A drumstick tower stands on a wooden block 26 wide, 18 deep and 30 high. One screw from below, in the middle of the block, holds it, so a knock could turn it. It needs a second foothold in front. Sizes in mm from the middle of the block's front face, at base level:

- The block's front face is free for joining over its whole area.
- A second screw, 3 x 16, comes up through 6 of panel, 11.5 ahead and 5.5 to the right.
- A post stands 27 ahead; stay clear of it.
- Don't reach beyond the block's right side, which is 13 from the middle.
- In play, the tower presses the foothold down with about 3 N; sticks jammed at the top may lift it with about 6 N.

Quantity: 10 a year.

With a single screw the tower can pivot; a second one, 21 mm away, locks it. The brace exists to carry that screw and pass its grip to the block.

It is a routed plywood piece 15 mm thick and 23 mm long, which stops 4 mm short of the post. It stands with its right side flush with the block's, so the screw enters the middle of its lower edge. The pilot is 2.1 mm across and 10.5 mm deep for 10 mm of screw. About 6.5 mm of wood remain on each side, which guards the plies against splitting.

The rear edge covers the block's full height and gives 15 × 30 = 450 mm² of glue. From there the top slopes from 38 down to 32 mm at the front. Loads of 3 to 6 N are trivial for this section. The outline has only straight edges and no inside corners, so it is simple to cut.

The model, in CadQuery:

```python
"""Brace, about its lower front left corner, which lies 23 ahead of the block's front face and 2 to the left of its middle.

x runs to the back, y up, z (the thickness) to the right.
"""

import cadquery as cq

PILOT = 2.1
PILOT_DEPTH = 10.5
TOWER_Y = (157, 175)
BRACE_T, BRACE_Y, BRACE_H = 15, 134, (32, 38)

length = TOWER_Y[0] - BRACE_Y
brace = (
    cq.Workplane("XY")
    .polyline([(0, 0), (length, 0), (length, BRACE_H[1]), (0, BRACE_H[0])])
    .close()
    .extrude(BRACE_T)
    .faces("<Y")
    .workplane(centerOption="CenterOfBoundBox")
    .hole(PILOT, PILOT_DEPTH)
)

result = brace
```
